- Slides a battery into a spherical drone and closes its hatch; works by hand, without tools.
- Datum: the ball's centre; the hatch faces +y, z is up.
- Shell: 80 mm outer and 78.5 mm inner radius. The hatch is 44.4 mm wide, from z = −24.5 to 3 mm.
- Above the hatch a thick block has its inner face at y = 73 mm and its lower edge at z = 3 mm. A latch can catch behind it.
- Two grooves run along y, from z = −0.3 to 1.8 mm. They are 44.4 mm apart at their bottoms, open inward to x = ±19.5 mm, and stop at y = −40 mm.
- Battery: 72 x 35 x 19 mm, 92 g, held under the sled by a 15 mm strap, with a 30 x 30 x 1 mm rubber pad between them. Its lead leaves through the hatch.
- It must hold in any attitude and in landings.
- 50 a year.

One piece serves as slide, door and latch. The plate is 1.5 mm thick and 43.8 mm wide, 0.3 mm clear of the grooves on each side, with its leading corners chamfered to find them. The door follows the ball's curve, and two gussets tie it to the plate.

The latch is a tongue 12 mm wide, cut free in the plate, with a barb that stands 1.3 mm behind the block's edge. Bending it that far over 20 mm strains it by 3 × 1.5 × 1.3 / (2 × 20²) = 0.7%, which PA12 takes repeatedly. A fingernail presses it down through the 1.5 mm gap above it. An 18 mm wide opening in the door leaves room for this and lets the battery's lead out.

With the sled's nose on the ends of the grooves, the barb's catching face lies at y = 72 mm and clears the block by 1 mm. Powder printing can miss these 112 mm by 0.3 mm in the sled and by as much again in the parts round it. The barb's tip, 3.55 mm above the middle of the tongue, also leans outward by 3.55 × 3 × 1.3 / (2 × 20) = 0.35 mm while the tongue is bent. Together that is 0.95 mm: a gap of 0.2 mm would fall 0.75 mm short, and the latch might not click in. The price is play: the closed sled can slide 1 mm, or 1.6 mm if both misses widen the gap.

Stops 74 mm apart keep the pack from sliding lengthwise, and slots beside it take the strap. Large openings save weight. The sled is powder printed lying flat, so the tongue bends along the layers and not across them.

CAD program (CadQuery, mm):

```python
"""Battery sled."""

import cadquery as cq

BALL_R = 80
WALL = 1.5
HATCH_W, HATCH_LOW, HATCH_PLAY = 44.4, -24.5, 0.3  # the battery slides in through this hatch
INLET_Y = 73
LEAD_IN = 1.2
BOSS_D = 5
BOSS_H = 8.5
TRAY_Z = 3
SLED_T, SLED_DROP, SLED_NOSE = 1.5, 3, -40  # the battery hangs under the sled, which runs in two grooves
RAIL_T = 1.2
DOOR_HOLE_W, DOOR_HOLE_H, GUSSET_X, GUSSET_Y = 18, 16, 12, 58  # for a finger and the battery's lead
TONGUE_W, TONGUE_Y, BARB, BARB_L = 12, 52, 1.3, 7  # the sled's latch: pressed down, it frees the sled
PACK_L = 72
PACK_W = 35
PACK_Y = -1.5
PACK_PLAY = 2
GRIP_L = 30
GRIP_W = 30
STRAP_W, STRAP_T = 15, 1
INNER_R = BALL_R - WALL
SLED_Z, SLED_W = TRAY_Z - SLED_DROP, HATCH_W - 2 * HATCH_PLAY

top, catch_y, door_low = SLED_Z + SLED_T, INLET_Y - 1, HATCH_LOW + HATCH_PLAY  # the barb needs this 1 mm to click in behind the block
door = (
    cq.Workplane(origin=(0, BALL_R, door_low))
    .rect(SLED_W, BALL_R / 2)
    .extrude(TRAY_Z - HATCH_PLAY - door_low)
    .cut(cq.Workplane().sphere(INNER_R))
    .cut(cq.Workplane(origin=(0, BALL_R, TRAY_Z)).rect(DOOR_HOLE_W, BALL_R / 2).extrude(-DOOR_HOLE_H))
)

plate = (
    cq.Workplane(origin=(0, (BALL_R + SLED_NOSE) / 2, SLED_Z))
    .rect(SLED_W, BALL_R - SLED_NOSE)
    .extrude(SLED_T)
    .edges("|Z and <Y")
    .chamfer(LEAD_IN)
    .faces("<Y")
    .edges("|X")
    .chamfer(0.4)
)
strap_slots = (
    cq.Workplane(origin=(0, PACK_Y, SLED_Z))
    .rarray(PACK_W + STRAP_T, 1, 2, 1)
    .rect(STRAP_T + 0.8, STRAP_W + 1)
    .extrude(SLED_T)
)
windows = (
    cq.Workplane(origin=(0, PACK_Y, SLED_Z))
    .rarray(1, (PACK_L + GRIP_L) / 2, 1, 2)
    .rect(GRIP_W, (PACK_L - GRIP_L) / 2 - 3)
    .extrude(SLED_T)
    .edges("|Z")
    .fillet(3)
)
tongue_window = (
    cq.Workplane(origin=(0, TONGUE_Y - 3 - (TONGUE_W - 2) / 2, SLED_Z))
    .rect(GRIP_W, TONGUE_W - 2)
    .extrude(SLED_T)
    .edges("|Z")
    .fillet(3)
)
tongue_slots = (  # frees the latch's tongue
    cq.Workplane(origin=(0, TONGUE_Y + BALL_R / 2, SLED_Z))
    .rarray((DOOR_HOLE_W + TONGUE_W) / 2, 1, 2, 1)
    .rect((DOOR_HOLE_W - TONGUE_W) / 2, BALL_R)
    .extrude(SLED_T)
)
plate = plate.cut(strap_slots).cut(windows).cut(tongue_window).cut(tongue_slots)

sled = door.union(plate)
for x in (-GUSSET_X, GUSSET_X):
    gusset = (
        cq.Workplane("YZ", origin=(x, 0, 0))
        .polyline([(GUSSET_Y, SLED_Z), (BALL_R, door_low), (BALL_R, SLED_Z)])
        .close()
        .extrude(RAIL_T / 2, both=True)
    )
    sled = sled.union(gusset)
sled = sled.intersect(cq.Workplane().sphere(BALL_R))

barb = (
    cq.Workplane("YZ")
    .polyline([(catch_y - BARB_L, top), (catch_y, top), (catch_y, TRAY_Z + BARB), (catch_y - 1, TRAY_Z + BARB)])
    .close()
    .extrude(TONGUE_W / 2, both=True)
)
stops = (  # stops at both ends of the battery
    cq.Workplane(origin=(0, PACK_Y, SLED_Z))
    .rarray(2 * GUSSET_X, PACK_L + PACK_PLAY + RAIL_T, 2, 2)
    .rect(BOSS_H, RAIL_T)
    .extrude(-BOSS_D)
)

result = sled.union(barb).union(stops)
```
